A roller chain drives a brush right above open fruit. It needs a closed case, and you're designing the outer side of it.

Take the driving shaft as zero. The brush shaft lies 273.3 mm away. Chain and sprocket reach 27 mm from the first axis and 43.6 from the second. Both shafts end 1.6 mm inside your plate, so it needs no openings for them. A wall 2 mm thick will be welded round its edge, following your outline, and a back plate shuts the far side. Two M6 screws hold the case together; they pass between the chain's two runs, at 97 and 194 on the line between the shafts. Round each screw a spacer tube, 12 across and 32 long, will be welded to your plate's inner face; it reaches the back plate and takes the screw's pull.

A bracket lies below, so keep within 54 of that line. The case comes off to oil the chain. No load but a knock. 30 a year.

The larger sprocket sets the size. The chain reaches 43.6 from its axis; I add 3.4 of air and the wall's 2, which makes 49. That keeps 5 clear of the bracket.

The smaller sprocket could do with less, but I use the same radius at both ends. The outline is then two half circles of 49 on the shafts' centres, joined by straight lines. The wall that follows it needs only two equal curves, and either face of the plate can go outward. Its ends can't be swapped: the holes lie 97 from the driving shaft's centre but 79.3 from the brush's, so a plate turned end for end would miss its screws by 17.7.

It is laser cut from 2 mm S235, flat, 371 long and 98 high. The only holes are two of 6.6 on the middle line for the screws. The rest stays closed, so oil can't fling out over the apples and fingers can't get in. Zinc plating suits a part that is oily inside and wiped outside.

The model, in CadQuery:

```python
"""Case face."""

import math
import cadquery as cq

CLEAR = {4: 4.5, 5: 5.5, 6: 6.6, 8: 9, 10: 11, 12: 13.5, 14: 15.5, 16: 18}  # clearance holes, to ISO 273 medium up to M14
CHAIN_PITCH = 9.525
BRUSH_DRIVE = (15, 26, 78)  # teeth on the driving shaft, teeth on the brush shaft, links in the chain
CHAIN_RUNS = BRUSH_DRIVE[2] - (BRUSH_DRIVE[0] + BRUSH_DRIVE[1]) / 2
BRUSH_SPAN = CHAIN_PITCH / 4 * (CHAIN_RUNS + math.sqrt(CHAIN_RUNS ** 2 - 2 * ((BRUSH_DRIVE[1] - BRUSH_DRIVE[0]) / math.pi) ** 2))
CASE_R = 49
CASE_BOLTS = (97, 194)
SKIN = 2


def case_plate(*drilled):
    """A side of the brush chain's case: x runs from the driving shaft to the brush shaft."""
    plate = (
        cq.Workplane("XY")
        .center(BRUSH_SPAN / 2, 0)
        .slot2D(BRUSH_SPAN + 2 * CASE_R, 2 * CASE_R)
        .extrude(SKIN)
    )
    for d, places in ((CLEAR[6], CASE_BOLTS), *drilled):
        holes = cq.Workplane("XY").pushPoints([(x, 0) for x in places]).circle(d / 2).extrude(SKIN)
        plate = plate.cut(holes)
    return plate


result = case_plate()
```
